A sprue picker's hand has two equal fingers that face each other. A wedge spreads their upper ends and so shuts the jaws below. Design the finger.

- Datum: its pivot, a 6 mm pin between two plates 20 mm apart. With the jaws shut, the mid-plane between the fingers is 6.5 mm away.
- A roller, 8 mm across and 6.6 mm wide, turns on a 3 × 18 mm pin. Its centre is 20 mm above the pivot and 2.6 mm farther from the mid-plane.
- The gripper's body begins 27 mm above the pivot.
- A spring 4.5 mm across pushes the fingers apart, 12 mm below the pivots.
- The sprue is held 39 mm below the pivot; the finger opens by 10.5 degrees.
- Forces: 210 N at the roller, about 100 N at the jaw.
- Warm sprues of soft or glassy plastic must not slip out.
- 600 a year.

Smooth jaws would let a warm sprue slide, so the jaw is cut with vees in both directions, 4 mm apart and 1.8 mm deep. They leave small pointed teeth. One cross groove lies exactly 39 mm below the pivot, as a seat for the sprue between two rows.

The teeth and the pin holes need steel. C45 is milled from bar and nickel plated. The profile is the same across the whole width, so most of it is cut in one setting.

The finger is 19.6 mm wide, with 0.2 mm of play to each plate. Above the pivot, a 7 mm slot makes a fork that holds the roller from both sides; its pin is pressed into a 2.98 mm hole. A 6.5 mm pocket keeps the spring in place.

Shut, the two jaw faces stay at least 0.1 mm apart, so the teeth don't blunt each other when the hand closes empty.

The part in CadQuery (millimetres):

```python
"""Finger. Drawn shut, about its pivot: the toothed jaw looks to -y, and the fork above carries the roller."""

import cadquery as cq

PRESS = 0.02

FINGER_PIVOT = (6.5, -129)
FINGER_L = 42
FINGER_W = 19.6
FINGER_PIN_D = 6
GRIP_POINT = -168
JAW_FACE, JAW_VEE, JAW_PITCH = 0.05 - FINGER_PIVOT[0], 1.8, 4
JAW_VEES, JAW_CROSS_VEES = [GRIP_POINT - FINGER_PIVOT[1] + JAW_PITCH * k for k in range(-1, 3)], [JAW_PITCH * (k - 2.5) for k in range(6)]
ROLLER_AT, ROLLER, ROLLER_PIN_D, FORK_W = (2.6, 20), (8, 6.6), 3, 7
FINGER_SPRING_Z = -12
FINGER_POCKET = (6.5, 5.5)


def outline(*corners):
    """A polygon; the third number rounds that corner."""
    points = [(u, v) for u, v, _ in corners]
    shape = cq.Sketch().polygon(points + points[:1])
    for u, v, radius in corners:
        shape = shape.reset().vertices(cq.selectors.NearestToPointSelector((u, v, 0))).fillet(radius)
    return shape.reset()


FORK_FLOOR = ROLLER_AT[1] - ROLLER[0] / 2 - 4


def finger_outline():
    jaw, (ry, rz) = JAW_FACE, ROLLER_AT
    return outline((jaw, -FINGER_L, 0.5), (jaw + 4, -FINGER_L, 1.5), (6, -16, 20), (6.3, rz + 3.6, 3.4), (ry - 3.6, rz + 3.6, 3.4), (ry - 3.6, 9, 8), (-5.5, 3, 5), (-5.5, -20, 10), (jaw, -26, 10))


jaw = JAW_FACE
part = cq.Workplane("YZ").placeSketch(finger_outline()).extrude(FINGER_W / 2, both=True)

for z in JAW_VEES:
    part = part.cut(
        cq.Workplane("YZ")
        .polyline([(jaw, z - JAW_VEE), (jaw + JAW_VEE, z), (jaw, z + JAW_VEE)])
        .close()
        .extrude(FINGER_W, both=True)
    )
for x in JAW_CROSS_VEES:
    part = part.cut(
        cq.Workplane("XY", origin=(0, 0, -FINGER_L - 1))
        .polyline([(x - JAW_VEE, jaw), (x, jaw + JAW_VEE), (x + JAW_VEE, jaw)])
        .close()
        .extrude(JAW_VEES[-1] + FINGER_L + 1)
    )

fork = cq.Workplane("XY", origin=(0, 0, FORK_FLOOR)).rect(FORK_W, 20).extrude(30 - FORK_FLOOR)
pivot_hole = cq.Workplane("YZ").circle(FINGER_PIN_D / 2).extrude(FINGER_W, both=True)
roller_hole = cq.Workplane("YZ").center(*ROLLER_AT).circle((ROLLER_PIN_D - PRESS) / 2).extrude(FINGER_W, both=True)
spring_seat = (
    cq.Workplane("XZ", origin=(0, -FINGER_PIVOT[0], FINGER_SPRING_Z))
    .circle(FINGER_POCKET[0] / 2)
    .extrude(-FINGER_POCKET[1])
)

result = part.cut(fork).cut(pivot_hole).cut(roller_hole).cut(spring_seat)
```
